This circuit board is the backbone of a backpack worn by a 3 g cockroach, and may weigh 1.5 g bare with its copper. Measure from the middle header pin on the underside, y to the tail and x to the left. Three 0.64 mm square pins stand at x = 0 and ±2.54. Two cell-retainer tabs, 1.5 mm long in y and 0.2 mm thick, pass through at x = ±10.75, y = 14.7, and a 16 mm cell presses up between them with 3 N. A radio module of 11.8 x 17.6 mm sits on top, centred at y = 22.8. Underneath, a side-push switch centred at (9.46, 3.54) faces outward, 13° toward the nose; its tip, 1.95 mm ahead of that centre, must stand clear of the edge for a fingertip. A programming cable has three guide pegs for 1.0 mm holes at (-2.45, 5.66), (-3.47, 10.74) and (-1.43, 10.74). The board may span 30 mm in width and y = -4 to 40.

Weight and the cell's 3 N set the thickness. I use 0.8 mm FR4, etched, drilled and routed. Taken as a 16 mm wide strip over the 21.5 mm between tabs, it sees 3 x 21.5 / 4 = 16 N·mm, or under 10 MPa, and sags about 0.04 mm. The laminate weighs about 1.0 g.

The outline is 34 x 26 mm. It is widest at the tabs, leaving 1.6 mm of laminate outside each hole, and narrows to 16 mm beside the module's rear half. The front shoulders have a 7 mm radius. The switch points straight out along that radius, so its tip stands 0.55 mm proud and the edge falls away on both sides of it.

Header holes are 1.0 mm, because a 0.64 mm square pin measures 0.91 mm across its corners. Tab holes are 1.7 mm, centred at x = ±10.55. Each tab therefore stands 0.2 mm toward the outside of its hole, and the pair locates the retainer within 0.1 mm. Three guide holes and twelve 0.4 mm vias complete the drilling.

The model, in CadQuery:

```python
"""Red board."""

import cadquery as cq

RED_THICK = 0.8
RED_OUTLINE = [(11, -2.2, 7), (11, 9.2, 2.5), (13, 11.7, 4), (13, 17.8, 5.5), (8, 22.8, 4.5), (8, 31.8, 5)]
RED_TAB_Y = 14.7
HEADER_HOLE = 1.0
TAB_HOLE = 1.7
TAB_SPAN = 21.1
TAG_AT = (-2.45, 8.2)
GUIDE_HOLE = 1.0
GUIDE_HOLES = [(0, -2.54), (-1.016, 2.54), (1.016, 2.54)]
VIA_HOLE = 0.4
RED_VIAS = {"reset": (-8.8, 7.8), "link lamp": (-6.9, 7.4), "buffer": (-4.9, 3.4), "programmer": (-0.6, 7.1), "right pulse": (4.1, 6.7), "left pulse": (6.1, 6.7),
            "buffer return": (-4.5, 8.6), "chip return": (0.8, 4.8), "return": (3.1, 3.5), "lamp return": (4.3, -1.2), "right plane": (-7.3, 17.3), "left plane": (7.3, 17.3)}
PITCH = 2.54
WAYS = (-PITCH, 0, PITCH)


def both_halves(half):
    return half + [(-x, y, r) for x, y, r in reversed(half)]


def rounded(corners, thick):
    """A plate from corners (x, y, radius)."""
    plate = cq.Workplane("XY").polyline([c[:2] for c in corners]).close().extrude(thick)
    for x, y, r in corners:
        if r:
            plate = plate.edges(cq.selectors.NearestToPointSelector((x, y, thick / 2))).fillet(r)
    return plate


result = (
    rounded(both_halves(RED_OUTLINE), RED_THICK)
    .faces(">Z")
    .workplane(origin=(0, 0, 0))
    .pushPoints([(x, 0) for x in WAYS])
    .hole(HEADER_HOLE)
    .pushPoints([(-TAB_SPAN / 2, RED_TAB_Y), (TAB_SPAN / 2, RED_TAB_Y)])
    .hole(TAB_HOLE)
    .pushPoints(list(RED_VIAS.values()))
    .hole(VIA_HOLE)
    .pushPoints([(TAG_AT[0] + x, TAG_AT[1] + y) for x, y in GUIDE_HOLES])
    .hole(GUIDE_HOLE)
)
```
